The spring balancer of a large robot pulls on the arm through a hollow rod and a cast ear, and this piece joins the two; the pull swings between 18 and 42 kN with every stroke of the arm. The rod is 60 mm across and ends in an M36 × 2 internal thread 46 mm deep; the ear's flat face lies 10 mm beyond the rod's end and has an M20 thread 34 mm deep on the same axis. Nothing between rod and ear may be wider than the rod, and 1,200 are needed a year.

The pull never reverses but always varies, so fatigue decides, not the peak alone. The smallest section is the relief beside the M20 thread, 16 mm across: 42,000 N / 201 mm² = 209 MPa. The swing of ±12 kN would put ±49 MPa on the M20 thread's 245 mm², and a thread of this size endures only about ±45 MPa. So the ear must be tightened against the collar to about 80 kN, which takes about 370 N m and keeps most of the swing off the thread. That is 398 MPa in the relief, or about 510 MPa with the twist of tightening, against a yield of 650 MPa. I use 42CrMo4, quenched and tempered, turned in one piece with both threads and blackened.

In a sharp corner a crack would start, so the 16 mm relief has a 0.6 mm radius at both ends. At the collar that makes it 17.2 mm across, which still clears the 17.3 mm bore of the ear's thread.

A collar 10 mm long sets the distance between rod and ear, and both are tightened against it. No spanner could hold a round, smooth collar against 370 N m, so it has two milled flats, 50 mm across, for a spanner less than 10 mm thick. At 58 mm, less the flats, it bears on about four fifths of the rod's end face and stays within the rod's 60 mm.

The M36 end has 36 mm of thread and reaches 42 mm into the rod, 4 mm short of the thread's end. The M20 end reaches 30 mm into the ear, also 4 mm short, with 24 mm of thread in the iron. Each thread runs out into a 6 mm relief before the collar, so the collar seats and the thread doesn't jam first.

The part in build123d (millimetres):

```python
"""Ear stud. Joins the hollow rod, which ends on z = 0, to the ear."""

import math
from collections import namedtuple
from build123d import *

ROD_D = 60
STUD_COLLAR = 10
ROD_THREADS = (52, 36)
STUD_ENDS = (-42, 40)
STUD_FLATS, RELIEF_R = 50, 0.6  # across the collar's flats, and the radius at both ends of the thinner relief
FEATURES = []  # the machined features of the piece last built, in their order


class Side(namedtuple("Side", "axis sign level")):
    """A plane square to x, y or z that looks out along sign. A point on it is given by its two other coordinates."""

    def point(self, at=(0, 0), out=0):
        return Vector(*at[:self.axis], self.level + self.sign * out, *at[self.axis:2])

    @property
    def normal(self):
        return self.point(out=1) - self.point()

    def plane(self, at=(0, 0)):
        return Plane(self.point(at), x_dir=(0, 1, 0) if self.axis == 0 else (1, 0, 0), z_dir=self.normal)

    def at(self, at=(0, 0)):
        return self.plane(at).location

    def sunk(self, depth):
        return Side(self.axis, self.sign, self.level - self.sign * depth)


def left(y): return Side(1, 1, y)


def corners(points):
    """An outline through corners (u, v, radius), as runs (start, end) and arcs (start, middle, end)."""
    turns = []
    for before, here, after in zip([points[-1], *points], points, [*points[1:], points[0]]):
        p, radius = complex(*here[:2]), here[2] if len(here) > 2 else 0
        a, b = [(way := complex(*q[:2]) - p) / abs(way) for q in (before, after)]
        half = math.acos(max(-1, min(1, (a / b).real))) / 2
        back = radius / math.tan(half)
        turns.append([p + a * back, p + (a + b) / abs(a + b) * radius * (1 / math.sin(half) - 1), p + b * back] if radius else [p])
    return joined(turns)


def joined(turns):
    runs = []
    for turn, following in zip(turns, turns[1:] + turns[:1]):
        runs += [turn] * (len(turn) == 3) + [[turn[-1], following[0]]] * (abs(turn[-1] - following[0]) > 1e-6)
    return [[(p.real, p.imag) for p in run] for run in runs]


def sketch(side, outline):
    return Face(Wire([(Edge.make_line if len(run) == 2 else Edge.make_three_point_arc)(*map(side.point, run)) for run in outline]))


def note(kind, **sizes):
    FEATURES.append(dict(kind=kind, **sizes))


def turned(profile):
    """The half section of a turned piece about z, from corners (radius, z): up the outside, and down the inside."""
    note("turn", profile=profile)
    return sketch(left(0), corners(profile))


def stepped(start, outside, inside=(), edge=0.5):
    """The half section of a turned piece about z, from steps (diameter, up to z); its outer corners are chamfered."""
    def walls(steps):
        return [p for (d, z1), z0 in zip(steps, [start, *(z for _, z in steps)]) for p in ((d / 2, z0), (d / 2, z1))]
    points, profile = walls(outside) + walls(inside or [(0, outside[-1][1])])[::-1], []
    for before, here, after in zip([points[-1], *points], points, [*points[1:], points[0]]):
        a, b = complex(*before) - complex(*here), complex(*after) - complex(*here)
        size = min(edge, 0.45 * abs(a), 0.45 * abs(b))
        profile += [(here[0] + size * w.real / abs(w), here[1] + size * w.imag / abs(w)) for w in (a, b)] if here[0] and (a / b).imag > 0 and size > 0.2 else [here]
    return turned(profile)


with BuildPart() as stud:
    revolve(stepped(STUD_ENDS[0], [(ROD_THREADS[1], -6), (ROD_THREADS[1] - 3, 0), (ROD_D - 2, STUD_COLLAR), (16, STUD_COLLAR + 6), (20, STUD_ENDS[1])], edge=1), Axis.Z)
    fillet(stud.edges().filter_by(GeomType.CIRCLE).group_by(SortBy.RADIUS)[0], RELIEF_R)  # the smallest circles are the relief's two ends
    Box(ROD_D, STUD_FLATS, 2 * ROD_D, mode=Mode.INTERSECT)  # only the collar is wider than this, and gets its two flats

result = stud.part
```
